Inside a log grapple's jaw, two plates 116 mm apart hold the base of the closing cylinder between them, and one of the two also holds an end of the guide bar that ties the jaws together, while the other also takes the jaw's 30 mm pivot pin. With the pivot as datum, x toward the opposite jaw and z up, the 30 mm cylinder pin is at (-57.4, 17.5), the 30 mm guide bar pin at (85.7, -19.8), a 73 mm cross tube that carries the plates at (0, -88), and an M8 bolt for the cylinder pin's keeper at (-64.3, -21.9). Each plate takes up to 38.5 kN from the cylinder, and the one that holds the bar takes up to 48 kN from it; 600 are needed a year.

Each position needs only some of the holes, but one plate with all of them serves both. That leaves one part to cut and stock, and none to mix up at the welding jig.

The plate is 10 mm S355. The guide bar's pin presses with 48,000 / (30 × 10) = 160 MPa. Its ear has a 34 mm radius, which leaves 19 mm of metal beside the hole: 48,000 / (2 × 19 × 10) = 126 MPa. The cylinder's ear is the same size and carries less.

Round the tube the radius is 48 mm, for a full weld round the 73.3 mm hole. A crown rising to 73 mm above the pivot gives the plate depth where it bends between the two ears. Straight tangents join these rounds, so the outline has no notch.

It is laser cut and tumbled. The pin holes are bored after the jaw is welded, to line up across the plates.

The model, in build123d:

```python
"""Base lever, drawn flat: the origin is the jaw's pivot, x points toward the opposite jaw, y is up in the jaw, and z is the thickness."""

import math
from build123d import *

def polar(radius, angle):
    return radius * math.cos(math.radians(angle)), radius * math.sin(math.radians(angle))


ROD_LEVER = polar(95, 26)  # outer jaw: pin of rod and guide bar
LINK_LEVER = polar(88, -13)  # inner jaw: pin of the guide bar; it leads, so that the tips cross 10 apart
BASE_LEVER = polar(60, 163)  # inner jaw: pin of the cylinder's base
TUBE_AT = (0, -88)
M8 = (8, 1.25, 6.8)
WELD_GAP = 0.3  # on the diameter, where a tube or boss is welded through a plate
PIN_HOLE = 30
RETAINER_REACH = 40
OUTER_TAIL = 235
LINK_TAIL, BASE_TAIL = -110, -100
LEVER_T = 10
ACCESS_HOLE = 31  # in the jaw's side plates, not in this one: with the jaws open, the guide bar's pin is greased and drawn through it
TUBE_OD = 73
LEVER_TUBE_R = 48
INNER_EAR_R = 34
CROWN_AT, CROWN_R = (-6, 35), 38


def web(*discs):
    """Discs (centre, radius), listed anticlockwise, and the plate between their outer tangents."""
    touch = []
    for (a, ra), (b, rb) in zip(discs, discs[1:] + discs[:1]):
        span = Vector(b) - Vector(a)
        out = span.normalized().rotate(Axis.Z, -math.degrees(math.acos((ra - rb) / span.length)))
        touch.append((Vector(a) + out * ra, Vector(b) + out * rb))
    with BuildSketch() as outline:
        with BuildLine():
            for (start, end), (after, _) in zip(touch, touch[1:] + touch[:1]):
                Line(start, end)
                TangentArc(end, after, tangent=end - start)
        make_face()
    return outline.sketch


def jaw_plate(outline, thickness, pins, bolt=None, access=None):
    """A plate of a jaw: the cross tube's hole, bored pin holes, and the retainer's thread."""
    with BuildPart() as plate:
        with BuildSketch():
            add(outline)
            with Locations(TUBE_AT):
                Circle((TUBE_OD + WELD_GAP) / 2, mode=Mode.SUBTRACT)
            with Locations(*pins):
                Circle(PIN_HOLE / 2, mode=Mode.SUBTRACT)
            for at, d in ((bolt, M8[0]), (access, ACCESS_HOLE)):
                if at is not None:
                    with Locations(at):
                        Circle(d / 2, mode=Mode.SUBTRACT)
        extrude(amount=thickness)
    return plate.part


ROD_BOLT, LINK_BOLT, BASE_BOLT = (Vector(at) + Vector(polar(RETAINER_REACH, tail)) for at, tail in ((ROD_LEVER, OUTER_TAIL), (LINK_LEVER, LINK_TAIL), (BASE_LEVER, BASE_TAIL)))

outline = web((CROWN_AT, CROWN_R), (BASE_LEVER, INNER_EAR_R), (TUBE_AT, LEVER_TUBE_R), (LINK_LEVER, INNER_EAR_R))

result = jaw_plate(outline, LEVER_T, [(0, 0), LINK_LEVER, BASE_LEVER], BASE_BOLT)
```
